Design the soft hand grip for the carrying handle of a 6 kg console. Origin: middle of the case's front wall, x along it, y outward.

- It covers a steel strip 18 wide and 1.21 mm thick. The strip's inner face is an arc of radius 155 mm, 34.5 mm from the wall at the middle, running 35 degrees each way.
- The strip's ends enter two anchors through mouths at x ±87. Each mouth is 26.6 mm wide and 11.7 mm high above a seat at y 3; the grip should hide these openings.
- A latch 50 mm wide stands 8 mm out from the wall, just above the grip. Fingers 18 mm thick must pass between them, across an 80 mm palm. The latch's finger lip, 26 mm wide, stands 16 mm out, with its underside 34.7 mm above the strip's centreline.
- Normal carrying load is 59 N, with a proof pull of 240 N.
- It must not slip along or turn on the strip.
- The maker can mould parts up to 200 mm long. Quantity: 500 a year.

EPDM rubber pressed and cured directly round the strip cannot turn on it and needs no fastener. Without a bond it could still slip along it: the arc is smooth and even in section, so the grip would creep about 2 mm, until a collar meets an anchor. So before moulding, the strip is blasted and coated with a rubber-to-metal bonding agent for EPDM over the rubber's whole length. The bond is about 186 mm long and 38 mm round the strip, so even 240 N straight along it is only 0.03 MPa, where a sound bond holds over 1 MPa. The rubber is 180 mm long, inside the maker's limit.

Fingers bear on the inner side, so the rubber is thickest there: 5 mm at the middle, thinning to 2.5 mm towards the ends. The outer side has 3 mm. At the middle this leaves 34.5 - 5 - 8 = 21.5 mm past the latch, and about 20 mm at the latch's edges, for fingers of 18 mm. The latch's lip stands further out but 34.7 - 12 = 22.7 mm above the grip's edge, which leaves √(13.5² + 22.7²) = 26 mm between them.

The width grows from 24 mm at the middle to 28 mm near the ends. Over an 80 mm palm, 240 N on the 24 mm width is only 0.13 MPa.

Each end finishes in two collars. The first is 29 mm wide, so from the front it hides the 26.6 mm mouth of the anchor; a gap of a few millimetres stays open on the wall side. The second is 23 mm wide and reaches just inside the mouth, with about 1.8 mm free at each side. Shallow grooves mark the outer face near both ends.

CAD program (FreeCAD, mm):

```python
"""Grip. Outward from the wall is -y here, not +y as in the brief; z = 0 is the middle of the strip's width."""

from math import cos, radians, sin
import FreeCAD as App
import Part
from FreeCAD import Vector

ANCHOR_BASE = 3.04
STRIP_T, STRIP_W = 1.21, 18
BOW_R, BOW_ANGLE, BOW_FLAT, KINK_R = 155, 35, 3, 8
BOW_OUT = ANCHOR_BASE + (BOW_R + KINK_R + STRIP_T) * (1 - cos(radians(BOW_ANGLE))) + BOW_FLAT * sin(radians(BOW_ANGLE))
BOW_CENTRE = Vector(0, BOW_R - BOW_OUT, 0)
GRIP_ROWS = [(0, 24, 5), (10, 24.5, 4), (20, 26, 2.8), (29, 28, 2.5)]  # angle, width, rubber inside the strip
GRIP_SKIN, CHEVRON_AT = 3, 24
COLLARS = [(28.5, 32.2, 29, 8.5), (32, 34.3, 23, 6.5)]  # angle from and to, width, thickness; the second enters the anchor
SIDES = (1, -1)
Y, Z = Vector(0, 1, 0), Vector(0, 0, 1)


def both(points):
    return [(side * x, *rest) for side in SIDES for x, *rest in points]


def on_bow(shape, angle):
    """The shape, drawn at the middle of the bow, moved along the bow to the angle."""
    return shape.rotated(BOW_CENTRE, Z, angle)


def rounded(x, thickness, width, radius):
    """A rounded rectangle across the middle of the bow, its own middle at x outward from the strip's inner face."""
    u, v = thickness / 2 - radius, width / 2 - radius
    arcs = []
    for start, cu, cv in ((0, u, v), (90, -u, v), (180, -u, -v), (270, u, -v)):
        points = [
            Vector(0, -BOW_OUT - x - cu - radius * cos(radians(a)), cv + radius * sin(radians(a)))
            for a in (start, start + 45, start + 90)
        ]
        arcs.append((Part.Arc(*points).toShape(), points[0], points[2]))
    edges = []
    for i, (arc, _, end) in enumerate(arcs):
        following = arcs[(i + 1) % 4][1]
        edges += [arc, Part.LineSegment(end, following).toShape()]
    return Part.Wire(edges)


def slot(length, width, y, toward):
    """A slot's outline at height y, from the y axis along x, with round ends beyond its length."""
    r = width / 2
    a, b = Vector(0, y, -r), Vector(toward * length, y, -r)
    c, d = Vector(toward * length, y, r), Vector(0, y, r)
    return Part.Wire([
        Part.LineSegment(a, b).toShape(),
        Part.Arc(b, Vector(toward * (length + r), y, 0), c).toShape(),
        Part.LineSegment(c, d).toShape(),
        Part.Arc(d, Vector(-toward * r, y, 0), a).toShape(),
    ])


outside = STRIP_T + GRIP_SKIN
sections = [
    on_bow(rounded((outside - inside) / 2, outside + inside, width, 2.2), angle)
    for angle, width, inside in sorted(set(both(GRIP_ROWS)))
]
grip = Part.makeLoft(sections, True, False, False, 8)

for side in SIDES:
    for start, end, width, thickness in COLLARS:
        profile = on_bow(Part.Face(rounded(1, thickness, width, 2)), side * start)
        collar = profile.revolve(BOW_CENTRE, Z * side, end - start)
        grip = grip.fuse(collar)
    for turn, length in ((-50, 12), (50, 12), (180, 8)):
        outline = slot(length, 1.4, -BOW_OUT - (outside - 1), -side)
        groove = Part.Face(outline).extrude(Vector(0, -2, 0)).rotated(Vector(0, 0, 0), Y, turn)
        grip = grip.cut(on_bow(groove, side * CHEVRON_AT))

# the handle strip's bow runs through the grip; it is blasted and coated with bonding agent before moulding
strip_base = BOW_CENTRE - Z * (STRIP_W / 2)
strip = Part.makeCylinder(BOW_R + STRIP_T, STRIP_W, strip_base).cut(Part.makeCylinder(BOW_R, STRIP_W, strip_base))

result = grip.cut(strip).removeSplitter()
Part.show(result)
```
